- A cross frame in the rear of a drone's pod: it holds the thin shells in shape and supports the back of the fuel cell deck.
- Datum: ground z = 0, pod middle x = 0. The frame's rear face is at y −604.
- Shells: about 328 wide inside here, floor near z 74, flat deck underside at z 298.7. The body narrows toward the rear.
- Seam tape: 25 wide, 0.4 thick, on both inner flanks at z 182.
- Deck brackets: two, bonded to the front face at x ±80, from z 92 to 112. The pair carries up to 50 N at 3 g.
- Leak sensor: 22 × 18, on the rear face at x 95, z 280.
- Must pass: a purge hose near x 45, z 190, the sensor's lead at z 225, and three 4 mm motor leads with a 2 mm lead at x 0, z 84.
- Damp air, 0 to 40 °C.
- Yearly need: 60.

Fifty newtons is little; the real work is keeping a flexible shell in shape. Birch plywood 4 mm thick is stiff for its weight and bonds well. Laser cutting gives the curved outline without a tool, and sealing keeps out the damp.

The outline follows the smaller of the pod's sections at the two faces, less 0.15 mm for glue, so the square-cut edge fits where the body narrows. Notches 26 high and 3.5 deep pass the seam tape.

One window, 280 × 142 with 55 mm corners, removes most of the middle and passes the hose and the sensor's lead. Below it about 48 mm of plywood remains in the middle and, as the floor curves up, about 41 mm at the brackets, which need 20. Above it 34.5 mm remains for the sensor. A separate 18 × 10 slot at z 84 takes the motor leads, so they stay low and clear of the deck.

CAD program (OpenSCAD, mm):

```openscad
// Stack frame.

$fn = 96;

POD_WALL = 1.3;
WEB_PLY = 4;
BOND = 0.15;
CHINE_Z = 182;
POD_FULLNESS = [2.3, 2.8];  // above and below the chine
POD_LEAN = 7;  // lean of the flanks
POD_SECTION = [165.74, 152.09, 109.68];  // half width, height above and depth below the chine, at the frame's aft face
DECK_Z = 300;  // flat under the wing and the rear hatch
CHINE_TAPE = [25, 0.4];  // laps the seam between the pod's shells
STACK_FRAME_Y = -604;
PUSHER_LEAD_Z = 84;

function about(width, middle = 0) = [middle - width / 2, middle + width / 2];

module rounded(xs, ys, radius) {
    translate([(xs[0] + xs[1]) / 2, (ys[0] + ys[1]) / 2])
        offset(r = radius)
            square([xs[1] - xs[0] - 2 * radius, ys[1] - ys[0] - 2 * radius], center = true);
}

// A point of half a section, at a turn from the right chine over the crown to the left.
function arch_point(t, half, high, n, lean) =
    let (rise = pow(abs(sin(t)), 2 / n))
    [(half - tan(lean) * abs(high) * rise) * sign(cos(t)) * pow(abs(cos(t)), 2 / n), high * rise];

// The pod's section, moved inward square to its skin.
module hull_section(inset) {
    half = POD_SECTION[0];
    upper = [for (k = [0:360]) arch_point(k * 0.5, half, POD_SECTION[1], POD_FULLNESS[0], POD_LEAN)];
    lower = [for (k = [1:359]) arch_point(180 - k * 0.5, half, -POD_SECTION[2], POD_FULLNESS[1], POD_LEAN)];
    translate([0, CHINE_Z])
        offset(delta = -inset)
            polygon(concat(upper, lower));
}

module pusher_lead_way() {
    rounded(about(18), about(10, PUSHER_LEAD_Z), 4);
}

y = STACK_FRAME_Y;
thickness = WEB_PLY;
top = DECK_Z - POD_WALL - BOND;
gap = BOND;

translate([0, y + thickness, 0])
    rotate([90, 0, 0])
        linear_extrude(thickness)
            difference() {
                hull_section(POD_WALL + gap);
                for (x = about(2 * (POD_SECTION[0] - POD_WALL - gap)))
                    translate([x, CHINE_Z])
                        square([7, CHINE_TAPE[0] + 1], center = true);  // passes the chine's tape
                translate([-200, top])
                    square([400, 300]);
                rounded(about(280), [122, 264], 55);
                pusher_lead_way();
            }
```
